Ten of these turn the nozzle shafts in each placement head, 1,500 a year. The sleeve rotates in two bearings while a 4 mm splined shaft slides 45 mm through it. Heights are from the underside of the bearing housing.

Bearings: bore 8 mm, inner rings 9.2 mm outside, their outer ends at −0.8 and +30.8. The shaft runs in two spline nuts, 8 mm in diameter and 12 mm long, which must sit below the bearings. A belt pulley of 8.03 mm bore fills heights 31.3 to 51 and drives with 0.06 N·m, through an M2 set screw at height 41. On the pulley stands a spring of 8.2 mm inside diameter that needs guiding. A collar on the shaft has a 6.3 mm stem that comes down to height 52, and above it a 10 mm head that comes down to 73.

The nozzle holder rises to −34. Neighbouring spindles are 14 mm away. Speed is 300 rpm, indoors.

Everything here is round and coaxial, so it is a turned part, in free-cutting 303 stainless, 102 mm long.

The lower end is a 12 mm body with a reamed seat of 8.02 mm for the two nuts. They sit 1 mm apart, which gives the shaft a longer guide than one nut would. The body leaves 2 mm to the next spindle and ends 4 mm above the raised nozzle holder.

A 9 mm shoulder meets the lower bearing's inner ring without touching the outer one. Above it a journal of 7.98 mm runs through both bearings and the pulley and on into the spring, which it guides. Bearings and nuts slide on and are bonded, so no press fit takes up their running clearance.

The top 21 mm is bored to 6.6 mm and swallows the collar's stem at the bottom of the stroke. Between the two seats, a 4.6 mm bore clears the shaft.

The model, in FreeCAD:

```python
"""Spindle sleeve. z = 0 lies 62 below the underside of the bearing housing."""

import FreeCAD as App
import Part
from FreeCAD import Vector

SLEEVE_Z = (32, 134)
SPRING_SEAT = 113


def turned(profile):
    """A closed profile of (diameter, z), revolved about z."""
    points = [Vector(d / 2, 0, z) for d, z in profile]
    section = Part.Face(Part.makePolygon(points + points[:1]))
    return Part.makeSolid(section.revolve(Vector(0, 0, 0), Vector(0, 0, 1), 360))


low, high = SLEEVE_Z
journal, seat = 7.98, 8.02  # bearings and spline nuts slide in place and are bonded, so that they keep their own clearance
result = turned([(8.6, low), (12, low), (12, 59), (9, 59), (9, 61.2), (journal, 61.2), (journal, high - 0.3), (7.6, high),
                 (6.6, high), (6.6, SPRING_SEAT), (4.6, SPRING_SEAT), (4.6, 57), (seat, 57), (seat, low + 0.3)])
Part.show(result)
```
